Each side of a drone's body carries a small antenna mast on two rods. We need the piece that holds the rods to the frame. Datum: the point midway between two 3.4 mm holes, 18 mm apart fore and aft, on the underside of a 2 mm frame plate.

- Rods: 6 mm tubes, upright, 16 mm apart fore and aft, 22.5 mm outboard of the datum. Their lower ends are 28 mm below the plate.
- A lead runs down inside one rod and must get out at the bottom.
- The mast is set and released by hand, with a bought clamping lever on an M4 x 20 stud.
- The body's skin lies below the plate. Its opening is 30.8 mm fore and aft and reaches 6.9 mm either side of the datum; outboard of that the skin is less than 8.5 mm below the plate, and from 12.5 mm outboard of the datum less than 5 mm. The body's side is at most 13.4 mm outboard of the datum across that width.
- Load: a 0.1 kg head 160 mm above the rods' lower ends, at 5 g.
- Outdoors. 120 a year, the same piece for both sides.

The shape has to drop through the skin, pass under it and come up outside, at 120 a year. That suits sintered PA12: the cranked form costs nothing extra and needs no tool.

A pad 13 mm wide reaches up to the plate and takes two tapping screws in 2.3 mm pilot holes. An 8.5 mm thick web runs out below the skin to a block 30 x 20 x 21 mm round the rods.

One lever has to grip both rods, so a single 1.2 mm slit runs through both bores and stops 3 mm below the top, where the nylon flexes. The lever passes between the rods from outside and screws into an M4 insert, for which there is a 5 mm hole in the inner half; a thread in bare nylon would wear with repeated use. About 2.7 mm of wall is left between the lever's hole and each rod's bore.

The bores are 6.1 mm, with a lead-in at the top, and go right through so that the lead can leave below. Sintered holes can come out 0.2 mm or more too small, which would keep a 6 mm rod out, so a 6.1 mm drill is run through both afterwards.

CAD program (OpenSCAD, mm):

```openscad
// Mast foot. x runs fore and aft, -y outboard and z up; the brief's datum is at (0, -104.5, 471).

$fn = 96;
eps = 0.01;

UP = [0, 0, 0];
DOWN = [180, 0, 0];
LEFT = [-90, 0, 0];
RIGHT = [90, 0, 0];
BOTH = [-1, 1];
M4_CLEAR = 4.5;
PILOT = 2.3;
LEAD_IN = 0.5;
SLIP = 0.05;
LOWER_Z = 471;
MAST_Y = 127;
MAST_X = 8;
MAST_D = 6;
MAST_Z = 443;
MAST_LEVER_Z = 449;
MAST_PAD = [98, 111];
MAST_BLOCK = [117, 137];
MAST_HALF = 15;
MAST_SCREW = [9, 104.5];
MAST_FOOT_TOP = 464;
CORNER_R = 5;

module block(xs, ys, zs) {
    translate([xs[0], ys[0], zs[0]])
        cube([xs[1] - xs[0], ys[1] - ys[0], zs[1] - zs[0]]);
}

module hole(at, way, d, depth) {
    translate(at) rotate(way) translate([0, 0, -eps])
        cylinder(d = d, h = depth + eps);
}

// The lead-in of a bore.
module mouth(at, way, d) {
    translate(at) rotate(way) translate([0, 0, -eps])
        cylinder(r1 = d / 2 + LEAD_IN + eps, r2 = d / 2 - LEAD_IN, h = 2 * LEAD_IN + eps);
}

// The clamp block, with its outboard corners rounded.
module clamp_block() {
    translate([0, 0, MAST_Z])
        linear_extrude(MAST_FOOT_TOP - MAST_Z)
            hull() {
                for (s = BOTH)
                    translate([s * (MAST_HALF - CORNER_R), -MAST_BLOCK[1] + CORNER_R])
                        circle(CORNER_R);
                translate([-MAST_HALF, -MAST_BLOCK[1] + CORNER_R])
                    square([2 * MAST_HALF, MAST_BLOCK[1] - MAST_BLOCK[0] - CORNER_R]);
            }
}

xs = [-MAST_HALF, MAST_HALF];

difference() {
    union() {
        clamp_block();
        block(xs, [-MAST_BLOCK[0] - 1, -MAST_PAD[0]], [453, 461.5]);
        block(xs, [-MAST_PAD[1], -MAST_PAD[0]], [453, LOWER_Z]);
    }
    block([-MAST_HALF - eps, MAST_HALF + eps], [-MAST_Y - 0.6, -MAST_Y + 0.6], [MAST_Z - eps, 461]);
    for (s = BOTH) {
        hole([s * MAST_X, -MAST_Y, MAST_Z], UP, MAST_D + 2 * SLIP, 30);
        mouth([s * MAST_X, -MAST_Y, MAST_FOOT_TOP], DOWN, MAST_D + 2 * SLIP);
        hole([s * MAST_SCREW[0], -MAST_SCREW[1], LOWER_Z], DOWN, PILOT, 10);
    }
    hole([0, -MAST_BLOCK[1], MAST_LEVER_Z], LEFT, M4_CLEAR, 20);
    hole([0, -MAST_BLOCK[0], MAST_LEVER_Z], RIGHT, 5, 7);
}
```
